This ring closes the magnetic circuit of a small outrunner motor and joins the two aluminium parts of its rotor. Heights are from the motor's underside. The upper part has a 33.4 mm bore and meets the ring from height 21 to 26. The lower one has the same bore, from 10 to 14. Each bore ends in a flat floor, at 26 and at 10. Both are 35 mm outside, and the ring should finish flush with them.

Inside sits a caged set of fourteen magnets, 30.96 mm across and 16 high, from height 10. Each magnet is an N45SH arc 5 mm wide, 14 high and 1.2 thick, and gives about 1 T in the gap. All joints are glued. The rotor turns at up to 6,500 rpm with only 0.3 mm between magnets and stator, so everything must run true. It works outdoors in dry air. Eight go in each aircraft, 480 a year.

Return flux has to pass from each magnet to its neighbours, so the ring must be magnetic: mild steel, blackened against rust.

The bore is 31 mm, which leaves 0.02 mm a side for glue round the magnet cage. The outside steps down to a spigot at each end, 33.36 mm across, with the same glue gap in the 33.4 mm bores. The wall there is 1.18 mm. With half a magnet's flux, that wall alone would see 1 × 2.5 / 1.18 = 2.1 T, where mild steel saturates. Between the spigots a 35 mm band, from height 14 to 21, fills the gap flush and gives both aluminium parts a shoulder to seat on. Its 2 mm wall takes the flux that the spigots can't: the whole section, 9 × 1.18 + 7 × 2 = 24.6 mm², carries 1 × 2.5 × 14 = 35 T mm², so 1.4 T on average, an estimate that I accept for mild steel.

The spigots are exactly as long as the brief's bores are deep, so one that is 0.05 mm too long would hold its aluminium part 0.05 mm off the band. A sharp end could also ride on the floor's corner radius. I therefore ask the designer of the aluminium parts to make both bores 0.1 mm deeper, with floors at 26.1 and 9.9. That leaves 0.1 mm beyond each spigot and beyond each end of the magnet cage, which is as long as the ring. The outer edge of each spigot's end has a 0.3 mm chamfer, which in the deeper bores clears a corner radius of up to 0.4 mm. The two chamfers take only 0.09 mm² from the section above, so the 1.4 T stands.

The ring is turned from tube in one set-up. Both spigots then run true with the bore, which the small air gap depends on.

CAD program (build123d, mm):

```python
"""Rotor ring. The steel flux ring; the spigots at its ends are bonded into the rotor's two aluminium parts."""

from build123d import *

MOTOR_D = 35
FLUX_BORE = 31
SPIGOT_D = 33.4
BOND = 0.04
FLUX_Z = 10
FLUX_H = 16
BAND_FROM = 14
BAND_TO = 21
LEAD_IN = 0.3  # chamfer at each spigot's end; it clears the corner radius of the bore's floor


def half_section(*points):
    """The half section (radius, height) of a turned piece."""
    with BuildSketch(Plane.XZ) as section:
        with BuildLine():
            Polyline(*points, close=True)
        make_face()
    return section.sketch


spigot, top = (SPIGOT_D - BOND) / 2, FLUX_Z + FLUX_H
with BuildPart() as ring:
    revolve(half_section((FLUX_BORE / 2, FLUX_Z), (spigot - LEAD_IN, FLUX_Z), (spigot, FLUX_Z + LEAD_IN), (spigot, BAND_FROM), (MOTOR_D / 2, BAND_FROM),
                         (MOTOR_D / 2, BAND_TO), (spigot, BAND_TO), (spigot, top - LEAD_IN), (spigot - LEAD_IN, top), (FLUX_BORE / 2, top)))

result = ring.part
```
